Near the end of its outward stroke, a pneumatic cylinder traps air to slow the piston. This part enters a seal and closes the main outlet. Datum: the piston's front face, forwards positive.

- The rod is 13.97 mm up to +6 mm, where a square shoulder steps it up to 19.96 mm. Both shoulder and piston bear on this part.
- Clamping force is 14.6 kN, and up to 24.7 kN when hot.
- The seal runs on 28 mm; its free lip measures 26.8 mm.
- At the end of the stroke the lip lies at +4.5 mm. Sealing must begin 22 mm before that.
- The surrounding bore is 29.5 mm, and its floor is at +38.5 mm at the closest.
- The seal enters at up to 1 m/s, from -20 to +80 °C.

We need 20,000 a year.

The sealing length follows from the stroke: 4.5 + 22 = 26.5 mm of full 28 mm diameter. A 3 mm taper to 26 mm goes in front, smaller than the free lip, so the seal is spread gently instead of being struck. Total length is 29.5 mm, well short of the floor.

The part is turned from aluminium 6061-T6, with outside and rod bore cut in one chucking so that they run true. Anodising hardens the surface for the seal.

A 6 mm flange with a 14.1 mm bore fills the space between piston and rod shoulder. The rest is a sleeve with a 4 mm wall, which slides over the rod and carries no clamp load.

After edge breaks, the shoulder bears on about 125 mm². At 24.7 kN that is 198 MPa, below the alloy's yield of about 276 MPa.

The part in FreeCAD (millimetres):

```python
"""Front cushion boss. A sleeve over the rod; its flange is clamped between the rod's shoulder and the piston."""

import FreeCAD as App
import Part
from FreeCAD import Vector

EDGE = 0.3  # broken edges
LEAD = 0.5  # lead-in of seats and shaft ends
CAP_L = 34.5
SPIGOT_L = 8
INNER_FACE = CAP_L + SPIGOT_L
BUFFER_PROUD = 1.5
LANDING = INNER_FACE + BUFFER_PROUD
PISTON_BORE = 14
CUSHION_L = 22
CUSHION_D, CUSHION_TIP_D, CUSHION_TAPER = 28, 26, 3
CUSHION_LIP_Z = 39.5
BOSS_L = LANDING - CUSHION_LIP_Z + CUSHION_L + CUSHION_TAPER
BOSS_FLANGE = 6
FRONT_FLANGE_BORE = PISTON_BORE + 0.1
ROD_D = 20


def half_section(points):
    """The outline (radius, z) of a round piece, to be revolved about Z."""
    corners = [Vector(r, 0, z) for r, z in points]
    return Part.Face(Part.makePolygon(corners + corners[:1]))


BOSS_OUTSIDE = [(CUSHION_D / 2 - EDGE, 0), (CUSHION_D / 2, EDGE), (CUSHION_D / 2, BOSS_L - CUSHION_TAPER), (CUSHION_TIP_D / 2, BOSS_L)]
BOSS_INSIDE = [
    (ROD_D / 2 + LEAD, BOSS_L),
    (ROD_D / 2, BOSS_L - LEAD),
    (ROD_D / 2, BOSS_FLANGE),
    (FRONT_FLANGE_BORE / 2 + EDGE, BOSS_FLANGE),
    (FRONT_FLANGE_BORE / 2, BOSS_FLANGE - EDGE),
    (FRONT_FLANGE_BORE / 2, 0),
]

boss = half_section(BOSS_OUTSIDE + BOSS_INSIDE).revolve(Vector(0, 0, 0), Vector(0, 0, 1), 360)

result = boss
Part.show(result)
```
